A carriage runs on V-edged steel rails at up to 1 m/s in a dry indoor hall. This part holds an oiled felt against one rail, just beyond an end wheel. 400 are needed a year, plus as many of the opposite hand.

Datum: carriage centre, on the underside of its 14 mm steel plate; x across, y toward the carriage's end, depth downward.

- Plate: reaches x = 120 and y = 118; it may be drilled and tapped.
- Wheel: 75.4 mm diameter, axis at x = 79.5, y = 77, depth 1 to 26. It must turn freely.
- Rail: 90° edge pointing outward, tip at x = 47.5, depth 8 to 19.
- Felt: 5 mm thick, from x = 37 to 52, depth 0 to 26, notched for the rail. The rail presses 0.7 mm into it and drags it both ways.
- At the end of travel a housing stands at y = 119, and screw heads pass at depth 33.
- Fitters must be able to renew the felt; they may take the carriage off the track for it.

Only 4.3 mm lies between the wheel's rim, at y = 114.7, and the housing at 119. A straight bar there would be very thin, so I make the body 11 mm thick, from y = 107 to 118, and scoop it round the wheel with 0.8 mm clearance. It keeps 2.5 mm at the thinnest place and more at both ends, where the screws go.

The felt stands in a 5 mm slot with 3 mm walls on both sides, so it can't be dragged along the rail. The slot is open toward the rail and at the top. The plate closes the top, and a 3 mm floor carries the felt's back edge. A short arm passes 1 mm over the rail to hold the felt's upper part.

Two M3 screws from below, 48 mm apart, clamp the body to the plate; undoing them frees the felt.

The load is only the felt's drag, so PA12 is strong enough, and it stands oil. Powder printing makes the slot and scoop without a mould, and the opposite hand needs no extra tooling.

The part in build123d (millimetres):

```python
"""Wiper.

x is the brief's. y = 0 is the middle of the body's thickness, 112.5 from the carriage's centre. z points up from the floor, and the steel plate's underside lies at z = 133.
"""

from types import SimpleNamespace as Sizes
from build123d import *

ARM_FOOT = 172  # top of the plate that lies on the carriage's steel plate, above the floor
CLEAR = {2.5: 2.9, 3: 3.4, 4: 4.5, 5: 5.5, 6: 6.6, 8: 9, 10: 11, 16: 18}
TRACK = Sizes(start=-1140, end=145, half=72, flange=8, web=36, channel=20.5, floor=96, top=115.5, screw_x=45, first=-5, pitch=180, count=7, stock=0.5, register=3)
RAIL = Sizes(long=640, wide=27, thick=11, rebate=1.5, land=0.8, screws=12, pitch=54, stagger=10)  # size 4 V rail, 90 degrees; the two sides' joints are staggered
RAIL_Z = TRACK.top - RAIL.rebate + RAIL.thick / 2
RAIL_TIP = TRACK.channel + RAIL.wide
WHEEL = Sizes(d=75.4, wide=25, bore=22, race=34, shim=1, x=79.5, pitch=77, play=0.05)  # size 4 XL V wheel, drawn with play
WHEEL_PLATE = Sizes(wide=240, long=236, thick=14, screws=(80, 150), dowel_y=50, notch=(32, 5))
ARM_PLATE = Sizes(rear=-260, front=120, long=232, thick=25, corner=10, sink=9)
CARRIAGE_Z = ARM_FOOT - ARM_PLATE.thick - WHEEL_PLATE.thick
WIPER = Sizes(inner=34, outer=109, low=104, thick=11, y=112.5, screws=(56, 104), felt=(37, 52, 5), clear=0.8)


def top(z, x=0, y=0):
    return Plane((x, y, z), x_dir=(1, 0, 0), z_dir=(0, 0, 1))


def right(y, x=0, z=0):
    return Plane((x, y, z), x_dir=(1, 0, 0), z_dir=(0, -1, 0))


def corners(across, along, x=0, y=0):
    return [(x + i * across / 2, y + j * along / 2) for i, j in ((1, 1), (-1, 1), (-1, -1), (1, -1))]


def outline(points, radius=0):
    with BuildSketch() as sketch:
        Polygon(*points, align=None)
        if radius:
            fillet(sketch.vertices(), radius)
    face = sketch.face()
    return face if face.normal_at().Z > 0 else -face


def oblong(across, along, radius, x=0, y=0):
    return outline(corners(across, along, x, y), radius)


def disc(d, x=0, y=0):
    return Face(Wire.make_circle(d / 2, top(0, x, y)))


def prism(face, z0, z1, plane=Plane.XY):
    return plane.offset(z0) * Solid.extrude(face, (0, 0, z1 - z0))


def rounded_box(x0, x1, z0, z1, radius):
    return oblong(x1 - x0, z1 - z0, radius, (x0 + x1) / 2, (z0 + z1) / 2)


end = 1

w, (felt_in, felt_out, felt_thick) = WIPER, WIPER.felt
over, beside = RAIL_Z + RAIL.thick / 2 + 1, RAIL_TIP + 1.5
with BuildPart() as part:
    add(prism(outline([(beside, w.low), (w.outer, w.low), (w.outer, CARRIAGE_Z), (w.inner, CARRIAGE_Z), (w.inner, over), (beside, over)]), -w.thick / 2, w.thick / 2, right(0)))
    add(prism(rounded_box(felt_in, felt_out, -felt_thick / 2, felt_thick / 2, 0), w.low + 3, CARRIAGE_Z), mode=Mode.SUBTRACT)
    add(prism(disc(WHEEL.d + 2 * w.clear, WHEEL.x, end * (WHEEL.pitch - w.y)), w.low, CARRIAGE_Z), mode=Mode.SUBTRACT)
    add([prism(disc(CLEAR[3], x), w.low, CARRIAGE_Z) for x in w.screws], mode=Mode.SUBTRACT)

result = part.part
```
